A carriage is pulled both ways by an endless roller chain. This part grips the chain's upper run without opening it.

Datum: the carriage's middle and the chain's roller centreline.

- Chain 12B-1: pitch 19.05 mm, rollers 12.07 mm, 11.68 mm between inner plates. The run is straight and level here.
- The part is reached from below. Two guard bolts pass just over the chain, their undersides 9 mm above the centreline, and keep it from rising.
- It is held by two M8 bolts, 30 mm either side of the middle and 24.8 mm below the centreline. They arrive from one side, through a packer.
- Pull: 5.5 kN at peak, either way.
- Room: 112 mm along the chain, 39 mm below the centreline.
- 24 a year.

A comb between the chain's plates takes the pull on the rollers and leaves the chain whole. I cut it from 10 mm plate, which slips into the 11.68 mm between the inner plates.

It spans six rollers, about 95 mm, with round-bottomed slots 12.27 mm wide. Five teeth of 6.8 mm stand between them. Even if one tooth took the whole 5.5 kN, it would see 81 N/mm² in shear, so C45 serves without hardening. The tips end about 6 mm above the centreline and pass under the guard bolts.

The plate reaches 39 mm down to hold the M8 bolts. These screw into the comb itself, since a nut on the far side would be hard to reach. A laser gives the slots their shape and pitch in one cut.

CAD program (CadQuery, mm):

```python
"""Chain dog. A comb that reaches up into the chain's upper run.

x runs along the chain from the carriage's middle. y points up and starts at the floor, so the roller centreline lies at y = 3960.8.
"""

import math
import cadquery as cq

MEMBER_BASE = 3711
CHAIN_PITCH = 19.05
CHAIN_ROLLER = 12.07
CHAIN_TEETH = 15
UCP_H = 42.9
LINE_Z = MEMBER_BASE + UCP_H
PULL_WHEELS = [(0, LINE_Z, 1), (92, 3862, -1), (1011, 3915, 1), (-1011, 3915, 1), (-92, 3862, -1)]  # x, z, sense; the first one drives
BACK_PLATE_Z = (3922, 4015, 4195)
DOG_L = 112
DOG_T = 10
DOG_BOLTS = (-30, 30)
DOG_BOLT_Z = 3936


def turned(v, angle):
    """The vector v turned about z by an angle in degrees."""
    c, s = math.cos(math.radians(angle)), math.sin(math.radians(angle))
    return cq.Vector(c * v.x - s * v.y, s * v.x + c * v.y)


def pitch_radius(pitch, teeth):
    return pitch / 2 / math.sin(math.pi / teeth)


def chain_run(pitch, teeth, wheels):
    """The pins of a loop round like wheels (u, v, sense)."""
    r, centres, spans = pitch_radius(pitch, teeth), [cq.Vector(u, v) for u, v, _ in wheels], []
    for k, (_, _, sense) in enumerate(wheels):
        line, before = centres[k] - centres[k - 1], wheels[k - 1][2]
        out = turned(line.normalized(), -90 + math.degrees(math.asin((before - sense) * r / line.Length)))
        spans.append((centres[k - 1] + out * (before * r), centres[k] + out * (sense * r)))
    legs = []
    for k, (start, end) in enumerate(spans):
        on, off, sense = end - centres[k], spans[(k + 1) % len(spans)][0] - centres[k], wheels[k][2]
        wrap = sense * math.degrees(math.atan2(on.cross(off).z, on.dot(off))) % 360
        legs.append((start, end, centres[k], sense, (end - start).Length / pitch, wrap / 360 * teeth))
    total = sum(leg[4] + leg[5] for leg in legs)
    step, s, pins = total / (2 * round(total / 2)), 1e-6, []
    for start, end, centre, sense, straight, curved in legs:
        while s < straight + curved:
            if s < straight:
                pins.append(start + (end - start) * (s / straight))
            else:
                pins.append(centre + turned(end - centre, sense * (s - straight) * 360 / teeth))
            s += step
        s -= straight + curved
    return pins


PULL_PINS = chain_run(CHAIN_PITCH, CHAIN_TEETH, PULL_WHEELS)
DOG_HOLES = [(x, DOG_BOLT_Z) for x in DOG_BOLTS]

run = PULL_WHEELS[2][1] + pitch_radius(CHAIN_PITCH, CHAIN_TEETH)
low, tip = BACK_PLATE_Z[0], round(run + CHAIN_ROLLER / 2)
rollers = [p for p in PULL_PINS if abs(p.y - run) < 1 and abs(p.x) < DOG_L / 2]
left, right = min(p.x for p in rollers), max(p.x for p in rollers)
slot_w = CHAIN_ROLLER + 0.2

result = (
    cq.Workplane("XY", origin=(0, 0, -DOG_T / 2))
    .moveTo(left, low)
    .rect(right - left, tip - low, centered=False)
    .extrude(DOG_T)
    .pushPoints([(pin.x, tip) for pin in rollers])
    .slot2D(2 * (tip - run) + slot_w, slot_w, 90)
    .cutBlind(DOG_T)
    .pushPoints(DOG_HOLES)
    .circle(8 / 2)
    .cutBlind(DOG_T)
)
```
